A raised border frames each side of a cabinet. Its straight lengths need corner pieces that people can brush against safely. Of this hand, 240 are needed a year.

Datum: the point where the border's face and two outer edges would meet. Seen from outside with this point at the top right, edge A runs left and edge B down; distances run inward along edge A and edge B.
- The straight lengths are welded on 45 mm from the datum. They are aluminium 6063: face 28 mm wide, 32 mm deep, 2 mm wall, 9 mm outer chamfer, inner lip 11.5 mm.
- A steel post, 30 mm square with a square-sawn end, stands inside. Its side lies 2 mm under the border's face and its corner is 12.5 mm along A and 13.2 mm along B.
- An M4 screw through the face enters the post at 34.5 mm along A, 19 mm along B.
- A side panel fills the opening inside the border.

The corner has to continue an extruded section round a bend with a wide chamfer. Mitred extrusions would leave a sharp point, and 240 a year do not pay for a casting tool. So it is milled from 6061, which welds to the 6063 lengths.

The legs are 45 mm and the depth 32 mm. The outer corner is rounded to 20 mm and the 9 mm chamfer runs round it. The face is 28 mm wide and 2 mm thick, and the opening's corner has an 8 mm radius.

The outer wall is 11 mm thick, because the chamfer takes 9 mm of it at the face. Inside, the hollow's corner radius is only 4.5 mm. A radius of 9 mm, concentric with the outside, would foul the post's square end; 4.5 mm clears it by 0.7 mm.

One 5.5 mm hole takes the M4 screw with 0.75 mm of play each way.

The part in CadQuery (millimetres):

```python
"""Right-hand corner."""

import cadquery as cq

DEPTH = 705
BORDER_W = 32
BORDER_FACE = 28
BORDER_WALL = 2
BORDER_CHAMFER, BORDER_R, OPENING_R, CORNER_LEG, CORNER_RIM, CORNER_R = 9, 20, 8, 45, 11, 4.5
BORDER_SCREW_DOWN = 19
BORDER_HOLE = 5.5
SIDE_SCREW_Y = 318

screw = (SIDE_SCREW_Y - DEPTH / 2, -BORDER_SCREW_DOWN)
corner = (
    cq.Workplane("XY", origin=(-CORNER_LEG, -CORNER_LEG, -BORDER_W))
    .box(CORNER_LEG, CORNER_LEG, BORDER_W, centered=False)
    .edges("|Z and >X and >Y")
    .fillet(BORDER_R)
    .faces(">Z")
    .edges("not(<X or <Y)")
    .chamfer(BORDER_CHAMFER)
)
for inset, radius, top in ((CORNER_RIM, CORNER_R, -BORDER_WALL), (BORDER_FACE, OPENING_R, 0)):
    pocket = (
        cq.Workplane("XY", origin=(-inset - CORNER_LEG, -inset - CORNER_LEG, top))
        .rect(2 * CORNER_LEG, 2 * CORNER_LEG)
        .extrude(-BORDER_W)
        .edges("|Z")
        .fillet(radius)
    )
    corner = corner.cut(pocket)
corner = corner.cut(
    cq.Workplane("XY", origin=(*screw, 0)).circle(BORDER_HOLE / 2).extrude(-BORDER_WALL)
)

result = corner
```
